A thin aluminium tube hangs from a 6 mm steel pin and swings sideways on it; the same pin passes the drive's torque into the tube. We need a piece inside the tube that lets it take this load.

The tube is 17 × 14 mm outside with 1.2 mm walls, and its inside corners have a radius of 1.3 mm. The pin crosses it along the 14 mm side, through the middle, 7.5 mm below the tube's open top. It must not turn or shift in the tube. At peak it brings a bending moment of 14.6 N m that tries to tip it lengthwise in the tube, in both directions. A sliding piece inside the tube comes up from below and must be stopped 6 mm under the pin's axis. Sweat and rain get in. 6,000 a year.

With the tube alone, the pin would bear on two walls 12.8 mm apart: 14.6 / 0.0128 = 1,140 N on 1.2 x 6 mm, or 158 MPa, back and forth at every step. The holes would soon grow. A solid block between the walls lets the pin bear over the full 14 mm, and the highest pressure falls to 6 x 14,600 / (6 x 14²) = 74 MPa.

The block is 6061-T6, like the tube, so the two do not corrode each other. It is sawn from an extruded profile that already has the right section, 14.4 by 11.4 mm. That leaves 0.1 mm a side for adhesive. Its corners have a radius of 1.6 mm, to clear those of the tube.

It reaches 6 mm below the pin, where its end face is the slider's stop, and 6 mm above, so it stays inside the tube. The hole is 5.97 mm, reamed, and the pin is pressed in. A 0.4 mm chamfer on the lower end leads it into the tube.

The model, in CadQuery:

```python
"""Hinge lug. It fills the tube round the hinge, which is its origin; the pin is pressed through both."""

import cadquery as cq

PRESS = 0.015
TUBE_W, TUBE_D, TUBE_WALL, TUBE_R = 17, 14, 1.2, 2.5
PLUG_L = 12
PIN_D = 6
PIN_HOLE = PIN_D - 2 * PRESS                # the pin is fast in tube and lug, and turns with them

BORE_W, BORE_D, BORE_R = TUBE_W - 2 * TUBE_WALL, TUBE_D - 2 * TUBE_WALL, TUBE_R - TUBE_WALL
PLUG_W, PLUG_D, PLUG_R = BORE_W - 0.2, BORE_D - 0.2, BORE_R + 0.3

lug = (
    cq.Workplane("XY")
    .box(PLUG_W, PLUG_D, PLUG_L)
    .edges("|Z").fillet(PLUG_R)
    .faces("<Z").edges().chamfer(0.4)
    .cut(cq.Workplane("XZ").circle(PIN_HOLE / 2).extrude(10, both=True))
)

result = lug
```
